Carries the steering gear of a 12.5 g flying toy. Datum: the lever's upright pivot, at the top face of a 1.4 mm square carbon tube running fore and aft.

- Lever: 0.8 mm pin at the datum; hub starts 3.4 mm up; toothed sector ±23° facing forward, 3.8 to 5 mm up. It must stop at ±18°.
- Gear: 0.8 mm pin, 12.15 mm ahead; hub starts 2.4 mm up. Both pins reach down to 0.6 mm.
- Motor: 4 mm can hanging below, 19.9 mm ahead, 5.4 mm right, front face 0.4 mm up.
- Spring: 2.7 mm bore, round the pivot; its legs run aft 2.7 mm apart, 0.9 and 1.8 mm up, and need a fixed point between them.
- The lever's 2.7 mm post swings 9 mm behind the pivot, down to 0.4 mm.
- The motor stalls against the stops with 5 N mm at the lever.
- 50,000 a year.

Everything hangs on one slim tube, so the base is a nylon deck 0.8 mm thick and only 2.85 mm wide, widened where motor and stops need it. Two channels, each 5 mm long, straddle the tube at the deck's ends for glue. The deck ends 6.5 mm behind the pivot, clear of the swinging post.

The pins press into 2.4 mm bosses. The lever's boss is 2.5 mm high against 1.5 mm for the gear, since the wings pull on the lever, and it holds its pin 2.7 mm deep. It also centres the spring.

Two 1.4 mm posts, 3.8 mm from the pivot, meet the sector's edges at 18°. At stall they take 5 / 3.8 = 1.3 N, about 15 MPa at the foot. A peg 2.7 mm wide fills the space between the spring's legs, so the centre has no slack.

The motor slides up into a 3 mm deep sleeve. All features run up or down from the deck, which suits a plain two-part mould.

CAD program (build123d, mm):

```python
"""Steering base. x runs forward, y to the left, z up; the datum, on the lever's pivot at the tube's top face, lies at (-62, 0, -11.8)."""

from math import acos, asin, atan2, cos, degrees, hypot, radians, sin, tan
from build123d import *

SPINE = 1.4
SPINE_W = -12.5
GLUE = 0.05
END_PLAY = 0.1
PRESS = 0.04
DRAFT = 1
WALL = 0.7
LEAD = 0.3
MODULE = 0.3
PINION_TEETH = 9
STEER_TEETH, SECTOR_TEETH = 54, 72  # 48 : 1 to the lever
FACE = 1
LAYER_GAP = 0.4
STEER_HUB = 4.6
GEAR_PIN = (0.8, 6.5, 1.6)
PIN_LEAD = 0.15
STEER_MOTOR = (4, 12)
SHAFT_OUT = 3
BOSS_D = 2.4
POST_U, STEM, STEER_THROW = -71, 9, 18
STEER_SWING, DECK_THICK, DECK_END, DECK_BOSS, STEER_SEAT, STEER_HOLE = -35, 0.8, -68.5, 1.5, 3, 2.6
SECTOR_HALF = 23
SECTOR_THICK = 1.2
STOP_R = 3.8
STOP_D = 1.4
DECK_GRIP = 5  # length of each of its two channels
PIVOT_BOSS = 2.5  # taller than the gear's, as the wings pull on the lever's pin
PEG_U, PEG_LONG, PEG_HIGH = -67, 1.2, 1.9
SPRING_WIRE = 0.2
SPRING_R = 1.45


def polar(r, angle, about=(0, 0)):
    return (about[0] + r * cos(radians(angle)), about[1] + r * sin(radians(angle)))


def heading(a, b):
    return degrees(atan2(b[1] - a[1], b[0] - a[0]))


def centres(count, other=PINION_TEETH):
    return MODULE * (count + other) / 2


PIVOT = (POST_U + STEM, 0)
STEER_GEAR = polar(centres(SECTOR_TEETH), 0, PIVOT)
STEER_ROTOR = polar(centres(STEER_TEETH), STEER_SWING, STEER_GEAR)
DECK_W = SPINE_W + (SPINE + GLUE) / 2 + DECK_THICK
STEER_W = DECK_W + DECK_BOSS + END_PLAY
LEVER_W = DECK_W + PIVOT_BOSS + END_PLAY
DECK_HUBS = ((PIVOT, LEVER_W), (STEER_GEAR, STEER_W))
STEER_PIN_W = STEER_W + STEER_HUB + END_PLAY
STEER_MOTOR_W = STEER_W + FACE - SHAFT_OUT
SECTOR_W = STEER_W + FACE + LAYER_GAP
PEG_WIDE = 2 * SPRING_R - SPRING_WIRE
CHANNEL = SPINE + GLUE + 2 * WALL


def boss(centre, d, start, end, draft=0):
    """A round boss or hole along z, of diameter d at its end."""
    foot = d + 2 * abs(end - start) * tan(radians(draft))
    place = Plane((*centre, start), z_dir=(0, 0, end - start))
    return Solid.make_cone(foot / 2, d / 2, abs(end - start), place) if draft else Solid.make_cylinder(d / 2, abs(end - start), place)


def lead_in(place, d):
    """The mouth of a bore that runs from place along its z."""
    return place * Solid.make_cone(d / 2 + LEAD, d / 2, LEAD / tan(radians(30)))


def pin_hole(centre, d, mouth, floor):
    """A hole along z from mouth to floor, with a lead-in as deep as a pin's point."""
    place = Plane((*centre, mouth), z_dir=(0, 0, floor - mouth))
    return boss(centre, d, mouth, floor) + Solid.make_cone(d / 2 + PIN_LEAD, d / 2, 2 * PIN_LEAD, place)


def link(a, da, b, db):
    """The outline round two circles."""
    turn = degrees(acos((da - db) / 2 / hypot(b[0] - a[0], b[1] - a[1])))
    way = heading(a, b)
    with BuildSketch() as s:
        with BuildLine():
            ThreePointArc(polar(da / 2, way + turn, a), polar(da / 2, way + 180, a), polar(da / 2, way - turn, a))
            Line(polar(da / 2, way - turn, a), polar(db / 2, way - turn, b))
            ThreePointArc(polar(db / 2, way - turn, b), polar(db / 2, way, b), polar(db / 2, way + turn, b))
            Line(polar(db / 2, way + turn, b), polar(da / 2, way + turn, a))
        make_face()
    return s.sketch


STOPS = [polar(STOP_R, side * (SECTOR_HALF + STEER_THROW + degrees(asin(STOP_D / 2 / STOP_R))), PIVOT) for side in (1, -1)]


def deck_holes():
    return [pin_hole(centre, GEAR_PIN[0] - PRESS, hub - END_PLAY, STEER_PIN_W - GEAR_PIN[1]) for centre, hub in DECK_HUBS]


under, sleeve_d = DECK_W - DECK_THICK, STEER_MOTOR[0] + 2 * WALL
ends = (DECK_END, STEER_GEAR[0] + CHANNEL)
with BuildPart() as p:
    with BuildSketch(Plane.XY.offset(under)):
        with Locations((sum(ends) / 2, 0)):
            Rectangle(ends[1] - ends[0], CHANNEL)
        add(link(STOPS[0], STOP_D + 1, STOPS[1], STOP_D + 1))
        add(link(STEER_GEAR, CHANNEL - 0.2, STEER_ROTOR, sleeve_d + 0.4))
    extrude(amount=DECK_THICK)
    with BuildSketch(Plane.XY.offset(under)):  # channels that are glued on the spine
        with Locations((ends[0] + DECK_GRIP / 2, 0), (ends[1] - DECK_GRIP / 2, 0)):
            Rectangle(DECK_GRIP, CHANNEL)
            Rectangle(DECK_GRIP, SPINE + GLUE, mode=Mode.SUBTRACT)
    extrude(amount=-SPINE)
    add(boss(STEER_ROTOR, sleeve_d - 0.1, under, STEER_MOTOR_W - STEER_SEAT, DRAFT / 2))
    for centre, hub in DECK_HUBS:
        add(boss(centre, BOSS_D, DECK_W, hub - END_PLAY))
    for centre in STOPS:
        add(boss(centre, STOP_D, DECK_W, SECTOR_W + SECTOR_THICK, DRAFT / 2))
    with BuildSketch(Plane.XY.offset(DECK_W)):  # peg between the spring's legs
        with Locations((PEG_U, 0)):
            SlotOverall(PEG_WIDE, PEG_LONG, rotation=90)
    extrude(amount=PEG_HIGH)
    add(boss(STEER_ROTOR, STEER_MOTOR[0] + GLUE, STEER_MOTOR_W, STEER_MOTOR_W - STEER_SEAT), mode=Mode.SUBTRACT)
    add(lead_in(Pos(*STEER_ROTOR, STEER_MOTOR_W - STEER_SEAT), STEER_MOTOR[0] + GLUE), mode=Mode.SUBTRACT)
    add(deck_holes(), mode=Mode.SUBTRACT)
    with Locations(STEER_ROTOR):
        Hole(STEER_HOLE / 2)

result = p.part
```
